Each spray head of a drone hangs below its motor on this part, which also leads the head's cable down out of harm's way.

Depths are from the stop in the upper socket:
- upper socket: for 16 mm round, mouth at 16 mm, a 4.1 mm rivet hole on the outboard side at 9 mm;
- lower socket: for 16 mm round, mouth at 115 mm, floor at 148 mm, a rivet hole on the outboard side at 133 mm;
- lowest point of the spray head: 245 mm.

A branch may catch that point with 50 N sideways. One 4 mm cable arrives from the hub's side near the top and leaves on the same side above the lower socket; it must not chafe. Chemicals and daily washing. 4,000 a year.

Two round sockets and a cable inside make this a tube: 16 x 1.5 mm in 6061-T6, sawn to 148 mm. Nothing needs forming, so there is no tool to pay for.

Two 4.1 mm rivet holes go through the outboard wall at 9 and 133 mm. Two 6 mm holes for the cable go through the inboard wall at 23 and 104 mm. Both lie just clear of the sockets' mouths, and 6 mm leaves room for a rubber grommet round a 4 mm cable.

The upper cable hole is the weakest section. The branch bends it with 50 N x 0.222 m = 11 N m; with the hole at the edge about 149 mm3 is left, so the stress is about 75 MPa, under a third of the alloy's yield. Drilling only one wall for each hole keeps the opposite side whole. The tube is anodised against the chemicals.

CAD program (FreeCAD, mm):

```python
"""Drop rod. Its lower end is on z = 0, and the brief's depths count down from its top, z = 148; +x is outboard."""

import FreeCAD as App
import Part
from FreeCAD import Vector

RIVET_HOLE = 4.1
ROD_D = 16
ROD_WALL = 1.5
ROD_L = 148
ROD_RIVETS = (9, 133)
ROD_LEADS = (23, 104)
ROD_LEAD_D = 6


def tube(d, wall, length):
    """A sawn tube along z."""
    outer = Part.makeCylinder(d / 2, length)
    bore = Part.makeCylinder(d / 2 - wall, length)
    return outer.cut(bore)


rod = tube(ROD_D, ROD_WALL, ROD_L)
for downs, d, side in ((ROD_RIVETS, RIVET_HOLE, 1), (ROD_LEADS, ROD_LEAD_D, -1)):
    for down in downs:
        hole = Part.makeCylinder(d / 2, ROD_D, Vector(0, 0, ROD_L - down), Vector(side, 0, 0))
        rod = rod.cut(hole)

result = rod
Part.show(result)
```
